We need the top half of a toy robot's gear case, 50,000 a year. Datum: the output axis at mid-width, y rearward, z up.

It meets the lower half at z = 0, from y = -83.9 to 19.9. That half carries two motors (x = ±8.15, y = -36.5 to -61.5), gear pins 2 mm across at y = -12.5 and -24, and outputs with 7.4 mm hubs through the side walls; all must be held down. A battery in front of y = -66.2 rises to z = 15.5, with foam above it.

Four 2.9 mm tapping screws arrive from below at x = ±23.5, y = -47.5 and 15.5, and reach z = 9.

The robot is pinned to it by 4.9 mm holes: in both sides at z = 16, y = -40, -32 and 0; in the roof at (0, -32), (0, 0) and (±24, 8). Cross axles, 4.7 mm, enter the roof at (±24, -24). The upper body presses down with 1.5 N, three times that in a knock. The motors give off about 4 W in all. Room: x = ±28.1, up to z = 20.1.

The cover is both a bearing cap and a building surface. I mould it in ABS with 1.5 mm walls, and slides for the side holes. Its roof is at z = 19.9.

Inside, ribs come down to z = 0 over the gear pins, journals and motor ends, with half-round seats that hold down what lies below. A wall continues the partition between battery and motors.

The screws cut their own thread in four posts. They reach about 8 mm into the plastic, and the pilots run 17.5 mm deep, which also cores the posts out. A shallow recess at each post's foot centres the lower half.

Every pin hole stands in a block or tube, open behind its land so that a pin's bead can spring out. The two cross sockets are blind, 7.9 mm deep.

If each side hole had a block of its own and the tubes stood free, the cover couldn't be moulded. By the roof, only 0.04 mm of steel would part the block at y = -40 from the front post, 0.17 mm the tube at (±24, 8) from the rear post, 0.5 mm the two front blocks from each other, and 0.6 mm both the block at y = -32 from the cross socket's boss and the block at y = 0 from the tube. So the two front holes on each side share one block, from y = -45, inside the front post, to y = -26, where it runs into the socket's boss. The gaps from the tube to the rear post and to the block at y = 0 are filled from x = ±22 out to the side wall, down to the tube's end at z = 13.1; inward of that the steel is over 1 mm thick and soon widens. This leaves about 4 mm of plastic between some holes, which may sink slightly as it cools.

Warm air leaves through eight slots, 1.5 × 16 mm, over the motors. They are narrow enough to keep fingers out.

CAD program (FreeCAD, mm):

```python
"""Unit cover."""

import math
import FreeCAD as App
import Part
from FreeCAD import Vector

PITCH = 8
BEAM_W = 7.4
BEAM_H = 7.8
HALF = BEAM_H / 2
HOLE_D = 4.9
RECESS_D = 6  # takes a pin's collar or lip; 0.2 under the usual 6.2, for the wall beside it
RECESS = 0.75
LAND = 2.9  # parallel length of a hole on each side of the mould's split
LIP_D = 5.3
AXLE_D, AXLE_ARM = 4.7, 1.86  # runs with 0.2 of play in a pin hole
AXLE_GRIP, AXLE_PLAY = 0.04, 0.06  # a cross hole grips the tips of one pair of arms and springs oval, its other faces are free: it slides with about 12 N
DRAFT = 0.6  # degrees, on all deep walls
SLOPE = math.tan(math.radians(DRAFT))
LIP_ROOM = 2.9  # radius left free behind a hole that is cored from one side
UNIT_W = 55.8
UNIT_FRONT, BASE_FRONT, UNIT_REAR = -83.9, -51.9, 19.9
UNIT_TOP = 19.9
WALL = 1.5
RIB_T = 2.8
INNER_RIB, OUTER_RIB = 5.9, 21.1
MODULE = 0.5
PINION_TEETH, WHEEL_TEETH, OUTPUT_TEETH = 10, 36, 40
SHIFT = 0.3  # plus on the pinions, minus on the wheels
SECOND_WHEEL = 13.8
CROWN_R = MODULE * WHEEL_TEETH / 2
CROWN_T = 1.4
CROWN_BACK = SECOND_WHEEL - 1
THRUST_BOSS = 0.3  # on the second wheel's inner face
SECOND_SHAFT = MODULE * (PINION_TEETH + OUTPUT_TEETH) / 2
FIRST_SHAFT = SECOND_SHAFT + MODULE * (PINION_TEETH + WHEEL_TEETH) / 2
SHAFT_D, SHAFT_L = 2, 16  # steel pins, clamped between tray and cover; the gears run greased on them
GEAR_FLOAT = 0.15  # end play; the crown's tooth force holds its hub against the outer rib, which sets its mesh
SHAFT_X = (INNER_RIB + OUTER_RIB + RIB_T - SHAFT_L) / 2
JOURNAL_D = 4
RUN = 0.2  # play of the unit's bearings
MOTOR_FLATS = 15
MOTOR_L = 25
MOTOR_BOSS_D, MOTOR_CAP_D = 6, 10
MOTOR_SHAFT = 9.5
MOTOR_X = CROWN_BACK - CROWN_T - MODULE * (PINION_TEETH / 2 + 1.2 + SHIFT)
MOTOR_FACE = FIRST_SHAFT + CROWN_R + 3.5  # ahead of the output axis
SHAFT_ROOM = 1  # from the end of the motor's shaft to the inner rib
POST_INSET, POST_D = 4.4, 7
POSTS = [(x * (UNIT_W / 2 - POST_INSET), y) for x in (-1, 1) for y in (BASE_FRONT + POST_INSET, UNIT_REAR - POST_INSET)]
COVER_SIDE_HOLES = (-5, -4, 0)
COVER_SIDE_BLOCKS = [(-45, -26), (-BEAM_W / 2, BEAM_W / 2)]  # along y; the front one holds two holes and joins post and socket, as the mould's steel can't part them
COVER_HOLES = [(0, -4), (0, 0), (-3, 1), (3, 1)]
COVER_SOCKETS = [(-3, -3), (3, -3)]
BAY_L, BULKHEAD = 16.2, 1.4  # the pack has room to swell by 15%, and a wall parts it from the motors
BAY_REAR = UNIT_FRONT + WALL + BAY_L
VENT_W, VENT_PITCH = 1.5, 3.2
ROOF_VENTS, ROOF_VENT_L = [(side * (7 + n * VENT_PITCH), -MOTOR_FACE - MOTOR_L + 9.5) for side in (-1, 1) for n in range(4)], 16
X, Y, Z = Vector(1, 0, 0), Vector(0, 1, 0), Vector(0, 0, 1)


def pin_hole(spot, way):
    """What is cut for a pin. The hole is cored from its mouth alone: it is drafted, and ends open at its land."""
    floor = HALF - RECESS
    profile = [
        (0, -LAND - 0.1),
        (HOLE_D / 2, -LAND - 0.1),
        (HOLE_D / 2, -0.1),
        (HOLE_D / 2 + 0.04, LAND),
        (RECESS_D / 2 - 0.05, floor),
        (RECESS_D / 2 + 0.03, HALF + 0.1),
        (0, HALF + 0.1),
        (0, -LAND - 0.1),
    ]
    section = Part.Face(Part.makePolygon([Vector(r, 0, z) for r, z in profile]))
    hole = section.revolve(Vector(0, 0, 0), Z, 360)
    hole.Placement = App.Placement(spot, App.Rotation(Z, way))
    return hole


def axle_hole(depth):
    """What is cut for an axle, from z = 0 up to that depth: a land that grips along x, then a flared lead-in."""
    arm = AXLE_ARM + AXLE_PLAY
    flare = SLOPE * (depth - LAND)
    bars = []
    for d, length, width in ((AXLE_D - AXLE_GRIP, PITCH, arm), (AXLE_D + 2 * AXLE_PLAY, arm, PITCH)):
        land = Part.makeBox(length, width, LAND, Vector(-length / 2, -width / 2, 0))
        bars.append(land.common(Part.makeCylinder(d / 2, LAND)))
        mouth = rib(-length / 2, length / 2, -width / 2, width / 2, LAND, depth)
        bars.append(mouth.common(Part.makeCone(d / 2, d / 2 + flare, depth - LAND, Vector(0, 0, LAND))))
    return bars[0].multiFuse(bars[1:]).removeSplitter()


def axle_socket(mouth, depth):
    """A blind cross hole that opens upward."""
    return axle_hole(depth + 0.1).translated(mouth - Z * depth)


def rounded_rectangle(x, y0, y1, radius, z):
    """An outline from -x to x and from y0 to y1."""
    centres = [(x - radius, y1 - radius), (radius - x, y1 - radius), (radius - x, y0 + radius), (x - radius, y0 + radius)]
    arcs = [Part.makeCircle(radius, Vector(cx, cy, z), Z, 90 * n, 90 * n + 90) for n, (cx, cy) in enumerate(centres)]
    edges = []
    for n, arc in enumerate(arcs):
        following = arcs[(n + 1) % 4]
        edges += [arc, Part.makeLine(arc.valueAt(arc.LastParameter), following.valueAt(following.FirstParameter))]
    return Part.Wire(edges)


def tub(front, floor, rim):
    """An open box from that front to the unit's rear, and from its floor down to its rim."""
    boxes = []
    for inset, radius in ((0, 2.5), (WALL, 1)):
        height = floor - rim - inset
        outlines = []
        for z, draft in ((rim, 0), (rim + height, SLOPE * height)):
            d = inset + draft
            outlines.append(rounded_rectangle(UNIT_W / 2 - d, front + d, UNIT_REAR - d, radius - draft, z))
        boxes.append(Part.makeLoft(outlines, True, True))
    return boxes[0].cut(boxes[1])


def rib(x0, x1, y0, y1, top, foot):
    """A wall with these sizes at its top, drafted down (or up) to its foot."""
    x0, x1 = sorted((x0, x1))
    y0, y1 = sorted((y0, y1))
    outlines = []
    for z, d in ((top, 0), (foot, SLOPE * abs(foot - top))):
        corners = [(x0 - d, y0 - d), (x1 + d, y0 - d), (x1 + d, y1 + d), (x0 - d, y1 + d), (x0 - d, y0 - d)]
        outlines.append(Part.makePolygon([Vector(x, y, z) for x, y in corners]))
    return Part.makeLoft(outlines, True, True)


def pillar(spots, d, top, foot):
    """Round bosses, d across at their top and drafted toward their foot."""
    height = abs(foot - top)
    way = Vector(0, 0, math.copysign(1, foot - top))
    return [Part.makeCone(d / 2, d / 2 + SLOPE * height, height, Vector(x, y, top), way) for x, y in spots]


def along_x(d, x0, x1, y):
    return Part.makeCylinder(d / 2, x1 - x0, Vector(x0, y, 0), X)


def train_ribs(foot):
    """The ribs that bear the left motor and gear train, from the axis to that floor, and their mirror image."""
    nose, tail, flank = -MOTOR_FACE, -MOTOR_FACE - MOTOR_L, MOTOR_X + MOTOR_FLATS / 2
    walls = [
        rib(INNER_RIB + 0.2, INNER_RIB + RIB_T - 0.2, nose + MOTOR_SHAFT + SHAFT_ROOM, 4.5, 0, foot),
        rib(INNER_RIB + 1, SECOND_WHEEL - THRUST_BOSS - GEAR_FLOAT + 0.05, 2.3 - SECOND_SHAFT, 3.8 - SECOND_SHAFT, 0, foot),  # keeps the second wheel off the crown
        rib(OUTER_RIB + 0.2, OUTER_RIB + RIB_T - 0.2, -FIRST_SHAFT - 3, -SECOND_SHAFT + 3, 0, foot),
        rib(2, flank - 1, nose + 0.25, nose + 1.65, 0, foot),
        rib(2, flank - 1, tail - 1.65, tail - 0.25, 0, foot),
        rib(flank + 0.2, flank + 1.6, nose - 6, nose - 1, 0, foot),  # keeps the motor from turning
    ]
    bearings = [along_x(SHAFT_D, SHAFT_X - RUN, SHAFT_X + SHAFT_L + RUN, y) for y in (-FIRST_SHAFT, -SECOND_SHAFT)]
    bearings.append(along_x(JOURNAL_D + RUN, 0, OUTER_RIB, 0))
    for d, y in ((MOTOR_BOSS_D, nose + 1), (MOTOR_CAP_D, tail - 1)):
        bearings.append(Part.makeCylinder(d / 2, 3, Vector(MOTOR_X, y - 1.5, 0), Y))
    ribs = walls[0].multiFuse(walls[1:]).removeSplitter().cut(bearings)
    return [ribs, ribs.mirror(Vector(0, 0, 0), X)]


def side_holes(part, steps, blocks, z, floor):
    """Pin holes in both side walls, in low blocks on the roof."""
    inner = 3 * PITCH - LAND
    top = z - HALF + 0.2
    walls, holes = [], []
    for side in (-1, 1):
        for start, end in blocks:
            walls.append(rib(side * inner, side * (UNIT_W / 2 - 1), start, end, top, floor))
        for j in steps:
            holes.append(pin_hole(Vector(side * 3 * PITCH, j * PITCH, z), X * side))
            x, y, ceiling = side * (inner - 0.6), j * PITCH, z + LIP_ROOM
            holes.append(rib(x - 0.65, x + 0.65, y - LIP_ROOM, y + LIP_ROOM, ceiling, ceiling - PITCH))
    return part.fuse(walls).removeSplitter().cut(holes)


def end_holes(part, spots, z, floor, rim):
    """Pin holes through the roof, each in a tube, with room for the pin's lip from there to the rim."""
    spots = [(i * PITCH, j * PITCH) for i, j in spots]
    inner = z - LAND
    part = part.fuse(pillar(spots, BEAM_W - 0.2, inner, floor)).removeSplitter()
    part = part.cut([pin_hole(Vector(x, y, z), Z) for x, y in spots])
    return part.cut(pillar(spots, LIP_D + 0.1, inner, rim - 1))


def posts(d, top, floor, front):
    """The screws' posts, each joined fully to the walls beside it."""
    parts = pillar(POSTS, d, top, floor)
    for x, y in POSTS:
        side, end = math.copysign(UNIT_W / 2 - 1, x), min((front + 1, UNIT_REAR - 1), key=lambda wall: abs(wall - y))
        if abs(end - y) < POST_INSET:
            parts.append(rib(x - math.copysign(d / 2 - 0.1, x), side, y, end, top, floor))
            parts.append(rib(x, side, y + math.copysign(d / 2 - 0.1, y - end), end, top, floor))
        else:
            parts.append(rib(x, side, y - d / 2 + 0.1, y + d / 2 - 0.1, top, floor))
    return parts


def bulkhead(floor):
    """The wall between the battery's bay and the motors."""
    return rib(1 - UNIT_W / 2, UNIT_W / 2 - 1, BAY_REAR, BAY_REAR + BULKHEAD, 0, floor)


def roof_vent(x, y):
    """A slot along y through the roof."""
    r, reach = VENT_W / 2, (ROOF_VENT_L - VENT_W) / 2
    outline = Part.Wire([
        Part.makeCircle(r, Vector(x, y + reach, UNIT_TOP), Z, 0, 180),
        Part.makeLine(Vector(x - r, y + reach, UNIT_TOP), Vector(x - r, y - reach, UNIT_TOP)),
        Part.makeCircle(r, Vector(x, y - reach, UNIT_TOP), Z, 180, 360),
        Part.makeLine(Vector(x + r, y - reach, UNIT_TOP), Vector(x + r, y + reach, UNIT_TOP)),
    ])
    return Part.Face(outline).extrude(Vector(0, 0, -WALL))


floor = UNIT_TOP - WALL + 0.3
cover = tub(UNIT_FRONT, UNIT_TOP, 0)
cover = cover.fuse(train_ribs(floor)).removeSplitter()
cover = cover.fuse(posts(POST_D, 0, floor, UNIT_FRONT)).removeSplitter()
cover = cover.fuse(bulkhead(floor)).removeSplitter()
cover = cover.cut([roof_vent(x, y) for x, y in ROOF_VENTS])  # air outlets over the motors
cover = side_holes(cover, COVER_SIDE_HOLES, COVER_SIDE_BLOCKS, 2 * PITCH, floor)
# fills the narrow gaps from the rear tube to the post and to the block beside it
cover = cover.fuse([rib(side * 22, side * (UNIT_W / 2 - 1), 3, 13, 2 * PITCH - LAND, floor) for side in (-1, 1)]).removeSplitter()
cover = end_holes(cover, COVER_HOLES, 2 * PITCH, floor, 0)
sockets = [(i * PITCH, j * PITCH) for i, j in COVER_SOCKETS]
cover = cover.fuse(pillar(sockets, BEAM_W - 0.2, UNIT_TOP - PITCH - 1.2, floor)).removeSplitter()
cover = cover.cut([axle_socket(Vector(x, y, UNIT_TOP), PITCH - 0.1) for x, y in sockets])
for x, y in POSTS:
    cover = cover.cut(Part.makeCylinder(2.85, 2.2, Vector(x, y, -1.1)))
    cover = cover.cut(Part.makeCone(1.22, 1.04, 17.5, Vector(x, y, 0)))
cover = cover.cut([
    along_x(BEAM_W + RUN, UNIT_W / 2 - WALL - 1, UNIT_W, 0),
    along_x(BEAM_W + RUN, -UNIT_W, WALL + 1 - UNIT_W / 2, 0),
])

result = cover.removeSplitter()
Part.show(result)
```
